This gear drives the hollow input sleeve of a robot's base reducer. A motor pinion of module 2 with 32 teeth, 24 mm wide, runs 168 mm from the sleeve's axis, and the gear must turn 4.25 times slower. The sleeve offers a flat face, an 84 mm pilot 8 mm high and six M8 threads on a 101 mm circle; cables pass through its middle. Above the face there are 28 mm of height, and at assembly a housing with a 283.5 mm bore is lowered over the gear. It carries 60 N m steadily and 135 N m at peak, at up to 1,020 rpm in oil. A thousand are made each year.

The ratio and centre distance fix 136 teeth of module 2. The tip diameter is 276 mm, which leaves 3.75 mm all round when the housing comes down. Peak tooth force is 135/0.136 = 990 N. On a 22 mm face that gives only about 50 MPa at the tooth root, so tempered 42CrMo4 will do and no hardening distorts the wheel.

The blank is turned and drilled. The 84 mm bore is ground, and the teeth are hobbed last, located on that bore, so they run true to the sleeve's pilot.

A 236 mm recess, 10 mm deep, leaves a 12 mm web and takes out weight. The M8 heads are 8 mm high and sit inside it, below the rim. Under the teeth the rim is still 15.5 mm thick. Six 9 mm holes take the screws, which drive the sleeve by friction.

The part in CadQuery (millimetres):

```python
"""Centre wheel."""

import math
import cadquery as cq

LEAD = 0.5  # lead-in chamfers
BACKLASH = 0.06  # of the module
PRESSURE = math.radians(20)

MODULE, TEETH, WIDTH = 2, 136, 22
TIP = MODULE * (TEETH + 2)
SLEEVE_PILOT = 84
WEB = 12
RECESS = 236
SLEEVE_CIRCLE = 101
CLEAR = 9  # for M8


def polar(radius, angle):
    return radius * math.cos(angle), radius * math.sin(angle)


def involute(r):
    a = math.acos(min(MODULE * TEETH / 2 * math.cos(PRESSURE) / r, 1))
    return math.tan(a) - a


def half(r):
    """Half angle of the tooth at this radius."""
    return (math.pi / 2 - BACKLASH) / TEETH + involute(MODULE * TEETH / 2) - involute(r)


def toothed():
    """The outline of spur teeth; one tooth is centred on +x."""
    middle = MODULE * TEETH / 2
    root, foot, tip = middle - 1.25 * MODULE, middle - MODULE, middle + MODULE
    root_half = half(foot) + 0.22 * MODULE / root
    step = 2 * math.pi / TEETH

    wire = cq.Workplane("XY").moveTo(*polar(root, root_half - step))
    for k in range(TEETH):
        a = k * step
        wire = (
            wire.lineTo(*polar(root, a - root_half))
            .lineTo(*polar(foot, a - half(foot)))
            .threePointArc(polar(middle, a - half(middle)), polar(tip, a - half(tip)))
            .lineTo(*polar(tip, a + half(tip)))
            .threePointArc(polar(middle, a + half(middle)), polar(foot, a + half(foot)))
            .lineTo(*polar(root, a + root_half))
        )
    return wire.close()


# The half section (radius, z), with a lead-in on each outer corner
profile = [
    (SLEEVE_PILOT / 2 + LEAD, 0),
    (TIP / 2 - LEAD, 0),
    (TIP / 2, LEAD),
    (TIP / 2, WIDTH - LEAD),
    (TIP / 2 - LEAD, WIDTH),
    (RECESS / 2 + LEAD, WIDTH),
    (RECESS / 2, WIDTH - LEAD),
    (RECESS / 2, WEB),
    (SLEEVE_PILOT / 2 + LEAD, WEB),
    (SLEEVE_PILOT / 2, WEB - LEAD),
    (SLEEVE_PILOT / 2, LEAD),
]
blank = cq.Workplane("XZ").polyline(profile).close().revolve(360, (0, 0, 0), (0, 1, 0))

# The clearance holes for the sleeve's screws
holes = (
    cq.Workplane("XY", origin=(0, 0, -1))
    .polarArray(SLEEVE_CIRCLE / 2, 0, 360, 6)
    .circle(CLEAR / 2)
    .extrude(WEB + 2)
)

result = blank.intersect(toothed().extrude(WIDTH)).cut(holes)
```
